This short shaft takes the drive of a storage machine from a chain wheel outside its frame to a load sprocket inside: 660 N m, in both directions. Measure outward from the sprocket's inner face.

- Load sprocket: bore 60 mm, from 0 to 80 mm, two opposite keys 18 × 11 × 70, seats 7 mm deep. There the chains also bend the shaft with up to 760 N m, which reverses with every turn.
- A coupling at the inner end is centred on 4 mm of the shaft.
- One ball bearing unit: bore 50 mm, from 133 to 184.6 mm, locked by set screws.
- Chain wheel: bore 50 mm, from 184.6 to 257 mm, two opposite keys 14 × 9 × 70. Its chain pulls 3.9 kN at 216 mm.
- The shaft goes in from inside, and must slide 5 mm outward while the coupling is fitted.
- 60 a year.

It goes in from inside, so everything beyond the sprocket's stop gets thinner toward the outer end: a 68 mm collar that locates the sprocket, then 60 mm, then 50 mm through the bearing and the chain wheel. The inner seat, 59.98 mm, runs 4 mm past the sprocket to centre the coupling.

The step to 50 mm lies 8 mm before the bearing. That lets the shaft slide out the 5 mm that the coupling needs.

On the 50 mm seat two keyways 5.5 mm deep leave a core of 39 mm. Counting only that core, 660 N m gives 57 MPa in torsion. At the sprocket the core is 46 mm, and 760 N m bends it to ±80 MPa. The keys on the 50 mm seat press with 660,000 / (2 × 25 × 3.5 × 56) = 67 MPa if they share evenly. 42CrMo4 leaves room for the reversing load and for uneven sharing. The shaft is turned, 262 mm long, and the four keyways are milled.

CAD program (CadQuery, mm):

```python
"""Drive spindle, drawn outward along z from its inner end, which lies 4 mm before the sprocket's inner face.
SPROCKET_X, INSERT_X, SPINDLE_X, DRIVE_END and the middles of the keys count from the middle of the machine."""

import cadquery as cq

SHAFT_D = 50
COLLAR_D = 60
SPROCKET_BORE = 60
SPROCKET_X = (1010, 1090)
PILOT_L = 4
SPINDLE_COLLAR = (68, 20)
SPINDLE_FLOAT = 8
INSERT_X = 1143
KEY = (14, 9, 70)
KEY_DEPTH = 5.5
LOAD_KEY = (18, 11, 70)
LOAD_KEY_DEPTH = 7
SPINDLE_X = SPROCKET_X[0] - PILOT_L
DRIVE_END = 1268
SIDES = (1, -1)


def turned(start, steps, lead=0.5):
    """A round piece along z from start; steps lists (diameter, the z where it ends). Both ends get a lead-in chamfer."""
    points, z = [(0, start)], start
    for diameter, end in steps:
        points += [(diameter / 2, z), (diameter / 2, end)]
        z = end
    body = cq.Workplane("XZ").polyline(points + [(0, z)]).close().revolve(360, (0, 0), (0, 1))
    return body.faces("<Z or >Z").edges().chamfer(lead)


def slots(offset, points, length, width, depth, angle=0):
    return cq.Workplane("YZ").workplane(offset=offset).pushPoints(points).slot2D(length, width, angle).extrude(depth)


SPINDLE_FIT = 0.02
IDLE_KEYS = {"Load key": (LOAD_KEY, LOAD_KEY_DEPTH, sum(SPROCKET_X) / 2)}
DRIVE_KEYS = {**IDLE_KEYS, "Key": (KEY, KEY_DEPTH, 1230)}


def spindle_steps(end):
    """Diameter, and where it ends. The spindle floats in its bearing until the insert's screws are tightened."""
    steps = ((SPROCKET_BORE - SPINDLE_FIT, SPROCKET_X[1]), (SPINDLE_COLLAR[0], SPROCKET_X[1] + SPINDLE_COLLAR[1]),
             (COLLAR_D, INSERT_X - SPINDLE_FLOAT), (SHAFT_D - SPINDLE_FIT, end))
    return [(d, x - SPINDLE_X) for d, x in steps]


def seat_radius(x):
    return (SHAFT_D if x > INSERT_X else SPROCKET_BORE) / 2


end = DRIVE_END
keys = DRIVE_KEYS

part = turned(0, spindle_steps(end), lead=1)
for (width, _, length), depth, x in keys.values():
    for s in SIDES:
        part = part.cut(slots(s * (seat_radius(x) - depth), [(0, x - SPINDLE_X)], length, width, s * depth, 90))

result = part
```
